This part holds a router spindle's front bearings and closes its motor body. We make 3,000 a year. Positions run rearward from the body's front face.

- **Body:** 62 mm bore, 7 mm deep; four M4 threads on a 69 mm circle, at 0, 90, 180 and 270°.
- **Bearings:** two 7003 (17 x 35 x 10) from -13 to +7 mm. At +7 the outer ring's face is 28 mm inside; the inner ring is 22.9 mm outside.
- **Shaft:** 20 mm collar behind the bearings.
- **Front cover:** 58.5 mm rim at -18.4 mm; its spigot clamps the outer rings. Four M3 screws on a 48 mm circle, at 45° to the others.
- **Room:** 80 mm diameter; the winding starts at +14 mm.
- **Loads:** 150 x 202 / 146 = 208 N sideways; 200 N plunge plus 160 N preload, rearward.

The rotor's air gap is 0.3 mm. Parts warm by 30 K. Workshops must be able to get the housing off the body.

I turn the housing from C45 bar. Aluminium, 30 K warmer, would open the 35 mm seat by 35 x 11.5e-6 x 30 = 0.012 mm more than the bearings grow. Bore, spigot and seating faces are ground in one holding, so the bearings sit true to the body.

The spigot is 61.97 mm and 5 mm long. Its play can shift the rotor by at most 0.015 mm, 5% of the air gap.

The bearing bore is 25 mm deep and ends in a shoulder open to 29 mm, which touches only the outer ring. The 360 N adds about 1.3 MPa there to the cover's clamping pressure. A relief in the corner lets the grinding wheel run out. Behind the shoulder, a 20.4 mm bore closes round the shaft's collar with a 0.2 mm gap.

The flange is 80 mm across and 18 mm thick. Its front face stays 0.4 mm short of the cover's rim, so the cover clamps the bearings. Two M5 holes between the flange screws take jacking screws, which push on the body's plain face.

CAD program (build123d, mm):

```python
"""Front housing. z runs rearward from the flange's front face, 18 mm in front of the body's front face."""

from math import cos, dist, radians, sin
from build123d import *

CASE_D = 80
FLANGE_L = 18
BOLT_CIRCLE = 69  # M4 flange screws and jacking screws
CLEARANCE = {2.5: 2.9, 3: 3.4, 4: 4.5}  # screw holes
SLIP = 0.03  # play of a centring spigot
FRONT_BORE, FRONT_D, FRONT_W, *_ = FRONT_BEARING = (17, 35, 10, 5.2, 13)  # 7003C
RELIEF_W, RELIEF_DEPTH = 1.6, 0.25  # run-out for the grinding wheel at a shoulder
PAIR_AT = 5
SHOULDER_AT = PAIR_AT + 2 * FRONT_W
COLLAR_D = 20
GAP = 0.2
COVER_CIRCLE = 48
SINK_D = 8
FLANGE_SINK = 6
JACK_THREAD = 5
SPIGOT_D, SPIGOT_END, HUB_D, HOUSING_L, ABUTMENT_D = 62, 23, 44, 29, 29
HOUSING_OUTSIDE = [(CASE_D, 0, 0.6), (CASE_D, FLANGE_L, 0.2), (SPIGOT_D - SLIP, FLANGE_L), (SPIGOT_D - SLIP, SPIGOT_END, 0.5),
                   (HUB_D, SPIGOT_END), (HUB_D, HOUSING_L, 0.5)]
HOUSING_BORE = [(FRONT_D, 0, 0.5), (FRONT_D, SHOULDER_AT), (ABUTMENT_D, SHOULDER_AT), (ABUTMENT_D, SHOULDER_AT + 1.5),
                (COLLAR_D + 2 * GAP, SHOULDER_AT + 1.5), (COLLAR_D + 2 * GAP, HOUSING_L)]
TAPPED = {2.5: (6, 7.5), 3: (9, 11), 4: (9.5, 11.5)}  # blind screw holes: depth of thread and of drilling


def circle(diameter, angles):
    """Points on a circle about the axis."""
    return [(diameter / 2 * cos(radians(a)), diameter / 2 * sin(radians(a))) for a in angles]


FLANGE_HOLES = circle(BOLT_CIRCLE, range(0, 360, 90))
JACK_HOLES = circle(BOLT_CIRCLE, (-45, 135))
COVER_HOLES = circle(COVER_CIRCLE, range(45, 360, 90))


def chamfered(outline):
    """A closed outline as (radius, z) points, with its chamfers cut."""
    corners = [(p[0] / 2, p[1]) for p in outline]
    points = []
    for k, (corner, given) in enumerate(zip(corners, outline)):
        if len(given) == 2:
            points.append(corner)
            continue
        for other in (corners[k - 1], corners[(k + 1) % len(corners)]):
            points.append(tuple(a + (b - a) * given[2] / dist(corner, other) for a, b in zip(corner, other)))
    return points


def section(outside, bore=None):
    """Half section of a turned piece, solid if it has no bore."""
    bore = bore or [(0, outside[0][1]), (0, outside[-1][1])]
    with BuildSketch(Plane.XZ) as half:
        Polygon(*chamfered(bore + outside[::-1]), align=None)
    return half.sketch


def tube(outside, inside, start, end):
    """Half section of a plain ring."""
    return section([(outside, start), (outside, end)], [(inside, start), (inside, end)])


def on_face(z, points, front=False):
    """Places for holes in a face that looks to the rear, or to the front."""
    return [Location((x, y, z), (180 if front else 0, 0, 0)) for x, y in points]


with BuildPart() as housing:
    revolve(section(HOUSING_OUTSIDE, HOUSING_BORE), Axis.Z)
    revolve(tube(FRONT_D + 2 * RELIEF_DEPTH, ABUTMENT_D, SHOULDER_AT - RELIEF_W, SHOULDER_AT), Axis.Z, mode=Mode.SUBTRACT)
    with Locations(*on_face(0, FLANGE_HOLES, front=True)):
        CounterBoreHole(CLEARANCE[4] / 2, SINK_D / 2, FLANGE_SINK)
    with Locations(*on_face(0, JACK_HOLES, front=True)):  # jacking screws push the flange off the body
        Hole(JACK_THREAD / 2)
    with Locations(*on_face(0, COVER_HOLES, front=True)):
        Hole(3 / 2, TAPPED[3][1])

result = housing.part
```
